This finger carries a user's jaw and slides 4.6 mm across an air gripper's front; measure forward from the body, and sideways from the gripping face, outward positive. It runs in a channel 6.2 mm wide with its floor at 2.6, on two rows of six 1.5 mm balls centred 4.5 forward and 3.0 either side of the middle plane; a lever's 2.48 mm ball drives it at -0.3 sideways, 3.6 to 4.0 forward, reaching 5.0. Its jaw needs a 4 x 5 mm section, 12 mm long to a tip at 19.2, with through M2.5 threads 3 and 8.7 from it; ball-retaining plates screw to both ends (M1.6, 5.8 forward, 2.8 apart), 0.9 high with heads. Opposed fingers stop each other at a gap of 11.0, the channel ends at 7.4 when they are open, and the tip takes 58 N rearward, 18 N outward or 36 N through the thickness; 6,000 a year.

The blade is lightly loaded: 36 N at 12 mm gives 26 MPa at its root. The balls need the hardness, so the finger is milled from 420 stainless, tapped soft, hardened to 55 HRC and ground on its tracks and blade.

The base is 11.7 mm long. Six balls take 9.0 mm and roll half the finger's travel, 2.3 mm, so 11.3 mm is used. At 5.8 wide it clears the channel by 0.2 on each side.

A lug on the inner end reaches exactly 5.5 mm from the gripping face, half the closed gap. Two lugs meet before the plates' screw heads, which stay 0.4 apart. The lug is only 0.6 thick and lies at the back, behind the plate.

The lever's ball works in a round 2.5 mm pocket, 3.1 deep, with 0.02 mm of play. Fillets of 0.3 relieve the roots of blade and lug.

The model, in CadQuery:

```python
"""Finger.

x runs rearward from the body's front face, so that places forward of it are negative; y runs outward from the gripping face, z through the gripper's thickness from its middle plane.
"""

from math import radians, sqrt, tan
import cadquery as cq

GAP_OPEN, GAP_CLOSED = 20.2, 11  # rated 19.2 +2.2 and 11.2 -0.4
STROKE = (GAP_OPEN - GAP_CLOSED) / 2  # of each finger
PIVOT_Y = 7.5
LEAD_IN, SMALL_MOUTH = 0.3, 0.1  # chamfers of bores, holes and spigots; of the shortest threads
M1_6 = 1.6
M1_6_DRILL = 1.25
BALL_D = 1.5
TRACK_X, TRACK_Z = -4.5, 3
BALL_GAUGE_STEP = 0.001
BALL_PRELOAD = BALL_GAUGE_STEP / 2  # each finger takes the first gauge that leaves its measured tracks no play
TRACK_R = 0.54 * BALL_D  # 2400 MPa on the worst ball at the rated roll moment
TRACK_SHIFT = (TRACK_R - (BALL_D - BALL_PRELOAD) / 2) / sqrt(2)  # each flank's centre lies so far beyond the ball's, both ways
TRACK_RELIEF_W, TRACK_RELIEF_DEPTH = 0.5, 1  # from the balls' centre
TRACK_MOUTH_R = BALL_D / 2 + LEAD_IN  # a 90 degree cone at each end leads the balls in
BLADE_L, BLADE_T, BLADE_W, BLADE_R, BLADE_ROOT_R, BLADE_EDGE = 12, 4, 5, 0.3, 0.3, 0.2
BASE_FRONT, BASE_BACK, BASE_W = -7.2, -2.8, 5.8
BASE_IN, BASE_OUT = -4.4, 7.3  # inner and outer end
LUG_T, LUG_W = 0.6, 2.6  # behind the inner stopper; the two fingers' lugs meet and set the closed gap
LUG_L = GAP_CLOSED / 2 + BASE_IN
FINGER_TIP = BASE_FRONT - BLADE_L
M2_5 = 2.5
JAW_HOLE_FIRST = 3
JAW_HOLE_PITCH = 5.7
JAW_MOUTH = 0.15
JAW_HOLES = [FINGER_TIP + JAW_HOLE_FIRST + k * JAW_HOLE_PITCH for k in range(2)]
POCKET_D, POCKET_DEPTH = 2.5, 3.1
POCKET_Y = PIVOT_Y + STROKE / 2 - GAP_OPEN / 2
STOPPER_SCREW_X, STOPPER_SCREW_Z = -5.8, 1.4
STOPPER_THREAD = 2.15
STOPPER_DRILLED = 2.7
DRILL_POINT = 140


def point_of(d):
    """Height of a drill's point."""
    return d / 2 / tan(radians(DRILL_POINT / 2))


def turned(profile, origin, out):
    """The solid of revolution of an outline of (radius, height), with height along out (square to z) from origin."""
    plane = cq.Plane(origin, xDir=(0, 0, 1), normal=cq.Vector(0, 0, 1).cross(cq.Vector(out)))
    return cq.Workplane(plane).polyline(profile).close().revolve(360, (0, 0), (0, 1))


def blind_hole(origin, out, d, depth, drill=None, drilled=None, mouth=LEAD_IN):
    """A chamfered hole down from origin: d wide (a thread's major diameter) to depth, then the drill's rest and point."""
    drill, drilled = drill or d, drilled or depth
    rest = [(drill / 2, -depth), (drill / 2, -drilled)] if drill < d else []
    profile = [(0, 0), (d / 2 + mouth, 0), (d / 2, -mouth), (d / 2, -depth), *rest, (0, -drilled - point_of(drill))]
    return turned(profile, origin, out)


def ball_track():
    """The ball track in the finger's flank at +z."""
    middle = cq.Workplane("XZ", origin=(TRACK_X, 0, TRACK_Z))
    flanks = [
        middle.moveTo(x, TRACK_SHIFT).circle(TRACK_R).extrude(BASE_OUT, both=True)
        for x in (TRACK_SHIFT, -TRACK_SHIFT)
    ]
    relief = (
        middle.moveTo(0, -TRACK_RELIEF_DEPTH / 2)
        .rect(TRACK_RELIEF_W, TRACK_RELIEF_DEPTH)
        .extrude(BASE_OUT, both=True)
    )
    return flanks[0].intersect(flanks[1]).union(relief)


base = cq.Workplane("XY", origin=(BASE_FRONT, BASE_IN, 0)).box(
    BASE_BACK - BASE_FRONT, BASE_OUT - BASE_IN, BASE_W, centered=(False, False, True)
)
blade = (
    cq.Workplane("XY", origin=(FINGER_TIP, 0, 0))
    .box(BLADE_L, BLADE_T, BLADE_W, centered=(False, False, True))
    .edges("|X")
    .fillet(BLADE_R)
)
lug = cq.Workplane("XY", origin=(BASE_BACK - LUG_T, BASE_IN - LUG_L, 0)).box(
    LUG_T, LUG_L, LUG_W, centered=(False, False, True)
)

blade_root = cq.selectors.BoxSelector(
    (BASE_FRONT - 0.1, -0.1, -BLADE_W / 2 - 0.1),
    (BASE_FRONT + 0.1, BLADE_T + 0.1, BLADE_W / 2 + 0.1),
    boundingbox=True,
)
lug_root = cq.selectors.BoxSelector(
    (BASE_BACK - LUG_T - 0.1, BASE_IN - 0.1, -LUG_W / 2 - 0.1),
    (BASE_BACK + 0.1, BASE_IN + 0.1, LUG_W / 2 + 0.1),
    boundingbox=True,
)
finger = (
    base.union(blade)
    .edges(blade_root)
    .fillet(BLADE_ROOT_R)
    .faces("<X")
    .edges()
    .chamfer(BLADE_EDGE)
    .union(lug)
    .edges(lug_root)
    .fillet(BLADE_ROOT_R)
)

track = ball_track()
finger = finger.cut(track).cut(track.mirror("XY"))
for y, out in ((BASE_OUT, 1), (BASE_IN, -1)):
    for z in (TRACK_Z, -TRACK_Z):
        lead_in = [(0, 0), (TRACK_MOUTH_R, 0), (0, -TRACK_MOUTH_R)]
        finger = finger.cut(turned(lead_in, (TRACK_X, y, z), (0, out, 0)))

finger = finger.cut(blind_hole((BASE_BACK, POCKET_Y, 0), (1, 0, 0), POCKET_D, POCKET_DEPTH))

jaw_hole = [
    (0, 0),
    (M2_5 / 2 + JAW_MOUTH, 0),
    (M2_5 / 2, JAW_MOUTH),
    (M2_5 / 2, BLADE_T - JAW_MOUTH),
    (M2_5 / 2 + JAW_MOUTH, BLADE_T),
    (0, BLADE_T),
]
for x in JAW_HOLES:
    finger = finger.cut(turned(jaw_hole, (x, 0, 0), (0, 1, 0)))

for y, out in ((BASE_IN, -1), (BASE_OUT, 1)):
    for z in (STOPPER_SCREW_Z, -STOPPER_SCREW_Z):
        finger = finger.cut(
            blind_hole(
                (STOPPER_SCREW_X, y, z), (0, out, 0), M1_6, STOPPER_THREAD, M1_6_DRILL, STOPPER_DRILLED, SMALL_MOUTH
            )
        )

result = finger
```
